Two round caps give a robot's head its ears, one on each side. They are for looks only, but children will pull at them.

The head is a smooth plastic ellipsoid with half axes of 137 mm sideways, 137 mm fore and aft and 127 mm upward, and a 4 mm wall. At the middle of each side is an 8 mm hole. The dark visor's edge runs 80 mm ahead of that hole and the rear lid's edge 76 mm behind it; keep clear of both. The cap should not stand out more than 20 mm from the head.

The same part must serve left and right. Nothing inside the head may be needed to fix it. It gets wiped with kitchen cleaner. Yearly need: 240.

The rim has to follow an ellipsoid, which is flatter fore and aft than upward, so it is not a plain turned edge. Sintered PA12, filled and painted, gives that shape without tooling. The head is symmetrical, so one cap serves both sides.

It is a dome 106 mm across, which leaves over 20 mm to the visor and the lid. The wall is 3 mm, and the middle stands 13 mm out from the head. Its rim rises only 2.7 to 4.5 mm from the skin, so small fingers get little hold.

Under the dome a 10 mm post reaches down to the head and props the middle. It ends in a peg 6 mm long, tapering from 7.4 to 6.8 mm, which finds the 8 mm hole and centres the cap. Rim, post and peg are bonded from outside. As drawn, 0.05 mm is left for the adhesive under the rim and the post, and 0.3 to 0.5 mm round the peg within the head's wall. A sintered cap and a plastic head each stray by a few tenths of a millimetre, so the adhesive must be one that fills gaps of up to 1 mm; a thin one would leave parts of the rim loose.

The part in CadQuery (millimetres):

```python
"""Ear cap. z points out of the head along the hole's axis, y up and x fore and aft; z = 0 lies 123 mm from the head's middle, 14 mm under the skin."""

import cadquery as cq

COVER_WALL = 3
BOND = 0.05
HEAD_A = 137
HEAD_B = 127
EAR_R, EAR_SEAT, EAR_X = 53, 123, 150
EAR_PEG = 8


def head_body(depth=0):
    a, b = HEAD_A - depth, HEAD_B - depth
    return (
        cq.Workplane("XY", origin=(0, 0, -EAR_SEAT))
        .moveTo(0, -b)
        .ellipseArc(a, b, -90, 0)
        .ellipseArc(a, b, 0, 90)
        .close()
        .revolve(360, (0, 0, 0), (0, 1, 0))
    )


high, edge, wall = EAR_X - EAR_SEAT, 6, COVER_WALL
cap = (
    cq.Workplane("XZ")
    .moveTo(EAR_R, edge)
    .lineTo(EAR_R, 0)
    .lineTo(EAR_R - wall, 0)
    .lineTo(EAR_R - wall, edge - 1)
    .spline(
        [(EAR_R * 0.72, high * 0.62), (5, high - wall - 0.3)],
        tangents=[(-0.4, 1), (-1, 0.06)],
        includeCurrent=True,
    )
    .lineTo(5, 0)
    .lineTo(0, 0)
    .lineTo(0, high)
    .moveTo(EAR_R, edge)
    .spline(
        [(EAR_R * 0.75, high * 0.72), (0, high)],
        tangents=[(-0.4, 1), (-1, 0)],
        includeCurrent=True,
    )
    .wire()
    .revolve(360, (0, 0, 0), (0, 1, 0))
)

peg = cq.Workplane(
    obj=cq.Solid.makeCone(
        EAR_PEG / 2 - 0.6, EAR_PEG / 2, 12, pnt=cq.Vector(0, 0, HEAD_A - EAR_SEAT - 6)
    )
)

result = cap.cut(head_body(-BOND)).union(peg)
```
